This tube carries all other pieces of a microscope objective and screws into a turret port (female M26 x 0.706, 5 mm deep), whose flat face is the datum for the distances ahead given here. It centres a stack of brass lens cells from 59.9 to 1.0 mm ahead, three 21.99 mm across and one 21.8; air must escape at the joints 49.2 and 14.2 ahead, and pins must reach the smaller cell from four sides at 20.7. It also takes a nose (female M25 x 0.5, 54.7 to 51.0 ahead, with a step inside at 56.2 that the tube's front end must clear) and a clamping ring (male M23 x 0.5, 1.0 ahead to 4.5 behind), each adjustable by 0.5 either way, and a cover (bore 29.5, stepping to 28 at 47.4; female M30 x 0.5, 6.5 to 0.5 ahead), tightened to 1 N m while the barrel is held by its rear end and pushed sideways with 50 N, 31 mm ahead; 5,000 a year.

Everything here is a matter of one axis, so the bore, rib, shoulder and mount thread are turned in one chucking from brass C360 tube. The 22 mm bore is honed last and leaves the larger cells 0.01 to 0.04 mm of play. Brass matches the cells' expansion.

The stem is 25 across, a 1.5 mm wall. The weakest section is the mount's run-out, 25 outside and 23 inside: 50 × 31 / 435 mm³ = 3.6 MPa, so thin walls are enough.

A 29.4 mm rib, 2 long, centres the cover and stops its step. A 30 mm collar carries the cover's thread, and its rear face is the shoulder. Each thread runs out into a groove, a neck or a cone.

Four 2.5 mm holes admit the pins, and two 1.5 mm holes at the joints let air out. Two slots, 2.5 wide and 0.8 deep, take a key at the rear end. At 1 N m each slot carries about 42 N.

CAD program (CadQuery, mm):

```python
"""Barrel. Its front end is at z = 0, and its shoulder, which meets the port's face, is at z = 55.6.

Names that end in _AT are distances from the tip of the nose, which is 61 ahead of that face.
"""

import cadquery as cq

SHOULDER_AT = 61
EDGE = 0.2  # broken edges
FINE_PITCH = 0.5  # threads of sleeve, nose and retaining ring
THREAD_CHAMFER = 0.4
RELIEF_W = 1.1  # run-out groove of a thread
FINE_RELIEF = 0.2  # on the diameter, beyond an inside thread's root
FOCUS_TRAVEL = 0.5  # each way
FOCUS_ROOM = FOCUS_TRAVEL + 0.1
SLEEVE_BORE = 29.5
SLEEVE_THREAD_D = 30
NOSE_LIP_T = 1.1
NOSE_L = 10
NOSE_THREAD_D = 25
NOSE_RELIEF_AT = 4.8
MOUNT_D = 26
MOUNT_L = 5
PILOT_D, PILOT_L = 25, 1  # plain lead ahead of the thread
MOUNT_THREAD_L, MOUNT_CHAMFER = MOUNT_L - RELIEF_W - PILOT_L, (MOUNT_D - PILOT_D) / 2
BARREL_AT = NOSE_RELIEF_AT + FOCUS_ROOM
SHOULDER_Z = SHOULDER_AT - BARREL_AT
BARREL_L = SHOULDER_Z + MOUNT_L
BARREL_D, BORE_D = 25, 22
FRONT_THREAD_L = NOSE_L + FOCUS_ROOM - BARREL_AT
NECK_D, NECK_L = 24.2, 3  # run-out of the nose's thread
RIB_D, RIB_Z, RIB_L = SLEEVE_BORE - 0.1, FRONT_THREAD_L + NECK_L, 2  # centres and seats the sleeve
COLLAR_L, COLLAR_CONE = 5, (SLEEVE_THREAD_D - BARREL_D) / 2  # carries the sleeve's thread; its rear face is the shoulder
RING_THREAD_D, RING_THREAD_L = 23, 7  # M23 x 0.5
BORE_LEAD = (RING_THREAD_D - FINE_PITCH - BORE_D) / 2  # leads the cells from that thread into the bore
SLOT_W = 2.5
SLOT_DEPTH = 0.8
FRONT_FLINT = (0, 4, 23.2)
FRONT_CROWN = (FRONT_FLINT[2], 6, -25.8)
MENISCUS = (14.8, 6, 12)
MIDDLE_FLINT = (20.7, 2, 13)
MIDDLE_CROWN = (MIDDLE_FLINT[2], 6, -87.3)
SHORT_AIR, LONG_AIR = 1, 20  # between the groups, on the axis
FRONT_FLINT_AT = NOSE_LIP_T + 0.2  # the lip clears the glass
FRONT_CROWN_AT = FRONT_FLINT_AT + FRONT_FLINT[1]
MENISCUS_AT = FRONT_CROWN_AT + FRONT_CROWN[1] + SHORT_AIR
MIDDLE_FLINT_AT = MENISCUS_AT + MENISCUS[1] + LONG_AIR
MIDDLE_CROWN_AT = MIDDLE_FLINT_AT + MIDDLE_FLINT[1]
REAR_FLINT_AT = MIDDLE_CROWN_AT + MIDDLE_CROWN[1] + SHORT_AIR
LENS_GUARD = 0.5  # a cell stands this far beyond the face on its seat
SECOND_CELL_AT = MENISCUS_AT - LENS_GUARD
THIRD_CELL_AT = MIDDLE_FLINT_AT - LENS_GUARD
REAR_CELL_AT = REAR_FLINT_AT - LENS_GUARD
PUSH_HOLES, PUSH_D, PUSH_FROM = 4, 2.5, 2.5  # for the pins that shift the third cell by its solid front end
PUSH_Z = THIRD_CELL_AT + PUSH_FROM - BARREL_AT
VENT_D, VENTS_Z = 1.5, (SECOND_CELL_AT - BARREL_AT, REAR_CELL_AT - BARREL_AT)  # they let the air out between the cells


def round_bar(d, start, length):
    """A circle about the axis, extruded from z = start."""
    return cq.Workplane("XY", origin=(0, 0, start)).circle(d / 2).extrude(length)


def round_the_wall(d, z, hole_d, count):
    """Cutters for radial holes in a wall of outside diameter d."""
    hole = cq.Workplane("YZ", origin=(d / 2, 0, z)).circle(hole_d / 2).extrude(-d / 4)
    return [hole.rotate((0, 0, 0), (0, 0, 1), 360 / count * k) for k in range(count)]


# Collar with the sleeve's thread and the shoulder
collar = (
    round_bar(SLEEVE_THREAD_D, SHOULDER_Z - COLLAR_L - COLLAR_CONE, COLLAR_L + COLLAR_CONE)
    .faces("<Z").edges().chamfer(COLLAR_CONE)
    .faces(">Z").edges().chamfer(THREAD_CHAMFER)
)

# The nose's thread, neck, rib and stem
nose_thread = round_bar(NOSE_THREAD_D, 0, FRONT_THREAD_L).faces("<Z").edges().chamfer(THREAD_CHAMFER)
neck = round_bar(NECK_D, FRONT_THREAD_L, NECK_L)
rib = round_bar(RIB_D, RIB_Z, RIB_L).faces("<Z or >Z").edges().chamfer(EDGE)
stem = round_bar(BARREL_D, RIB_Z, SHOULDER_Z - RIB_Z)

# Mount: relief, thread and pilot
mount_thread = (
    round_bar(MOUNT_D, SHOULDER_Z + RELIEF_W, MOUNT_THREAD_L)
    .faces("<Z or >Z").edges().chamfer(MOUNT_CHAMFER)
)
pilot = round_bar(PILOT_D, SHOULDER_Z, MOUNT_L).faces(">Z").edges().chamfer(EDGE)

barrel = (
    stem.union(collar)
    .union(rib)
    .union(neck)
    .union(nose_thread)
    .union(pilot)
    .union(mount_thread)
)

# Bore for the cells, relief and thread for the retaining ring
bore_r, ring_r = BORE_D / 2, RING_THREAD_D / 2
relief_r = (RING_THREAD_D + FINE_RELIEF) / 2
ring_z = BARREL_L - RING_THREAD_L
relief_z = ring_z - RELIEF_W
bore = (
    cq.Workplane("XZ")
    .polyline([
        (0, 0),
        (bore_r + EDGE, 0),
        (bore_r, EDGE),
        (bore_r, relief_z - BORE_LEAD),
        (bore_r + BORE_LEAD, relief_z),
        (relief_r, relief_z),
        (relief_r, ring_z),
        (ring_r, ring_z),
        (ring_r, BARREL_L - EDGE),
        (ring_r + EDGE, BARREL_L),
        (0, BARREL_L),
    ])
    .close()
    .revolve(360, (0, 0, 0), (0, 1, 0))
)
barrel = barrel.cut(bore)

# Push holes, vents and key slots
for hole in round_the_wall(BARREL_D, PUSH_Z, PUSH_D, PUSH_HOLES):
    barrel = barrel.cut(hole)
for z in VENTS_Z:
    for hole in round_the_wall(BARREL_D, z, VENT_D, 1):
        barrel = barrel.cut(hole)
slots = cq.Workplane("XY", origin=(0, 0, BARREL_L)).rect(MOUNT_D, SLOT_W).extrude(-SLOT_DEPTH)
barrel = barrel.cut(slots)

result = barrel
```
